Each arm of a drone is a tube of 30 mm outside and 27 mm bore, held at its root between two flat plates 38 mm apart with its axis midway. This piece grips the tube's inner end, 71.5 mm from the hub's centre, sets how far in the tube goes, and keeps it from turning by a 3.1 mm hole in the tube's top, 4.5 mm from its end. The upper plate has a 7 mm hole right above that one, with room for a screw's head. A second clamp sits 42.5 mm further out, so full thrust presses this one down with 1.6 kN; power leads leave through the tube's open end, screw heads on the lower plate begin 78 mm from the centre, and 600 pieces are needed a year.

I mill it from flat 6061 bar as a block 50 x 38 x 12 mm that fills the gap between the plates. The bore is 30.05 mm, with a 1 mm slit on one side only, so the other side stays solid and keeps the bore in line. M4 holes stand 19.5 mm either side of the axis. They are clear in the upper half and tapped through the lower, so bolts from above close the slit and screws from below hold the block on the lower plate.

A lip 1.5 mm thick at the inner face stops the tube. Its opening is 27 mm like the tube's own bore, so the leads meet no step. An M3 thread through the 4 mm top wall takes a screw that stands in the tube's hole. Over the 10 mm of seat, 1.6 kN makes only about 5 MPa.

CAD program (CadQuery, mm):

```python
"""Inner clamp. A root clamp with a lip that stops the tube, and a thread for its lock screw.

The origin is on the tube's axis, midway through the block's thickness and 71.5 mm from the hub's centre; x points outward, z up.
"""

import cadquery as cq

CLEAR = {2.5: 2.9, 3: 3.4, 4: 4.5}  # clearance holes
TUBE_D, TUBE_WALL = 30, 1.5
TUBE_SEAT = 30.05
TUBE_BORE = TUBE_D - 2 * TUBE_WALL
CLAMP_W, CLAMP_H, CLAMP_T, CLAMP_BOLT_Y, CLAMP_SLIT, CLAMP_CORNER = 50, 38, 12, 19.5, 1, 1.5
CLAMP_LIP = 1.5
EDGE = 0.5  # lead-in chamfers


def make_slit():
    return cq.Workplane("XY").box(CLAMP_T, CLAMP_W, CLAMP_SLIT).translate((0, CLAMP_W / 2, 0))


def make_root_clamp():
    """Its lower half is tapped through: for the screws that hold it on the lower plate, and for the bolts from above."""
    return (
        cq.Workplane("XY")
        .box(CLAMP_T, CLAMP_W, CLAMP_H)
        .edges("|X")
        .fillet(CLAMP_CORNER)
        .faces(">X")
        .workplane(origin=(0, 0, 0))
        .hole(TUBE_SEAT)
        .edges(cq.selectors.RadiusNthSelector(-1))
        .chamfer(EDGE)
        .faces(">Z")
        .workplane(origin=(0, 0, 0))
        .pushPoints([(0, CLAMP_BOLT_Y), (0, -CLAMP_BOLT_Y)])
        .cboreHole(4, CLEAR[4], (CLAMP_H + CLAMP_SLIT) / 2)
        .cut(make_slit())
    )


lip = (
    cq.Workplane("YZ", origin=(-CLAMP_T / 2, 0, 0))
    .circle(TUBE_SEAT / 2 + 2 * EDGE)
    .circle(TUBE_BORE / 2)
    .extrude(CLAMP_LIP)
    .cut(make_slit())
)
lock_screw = cq.Workplane("XY").circle(3 / 2).extrude(CLAMP_H)

result = make_root_clamp().union(lip).cut(lock_screw)
```
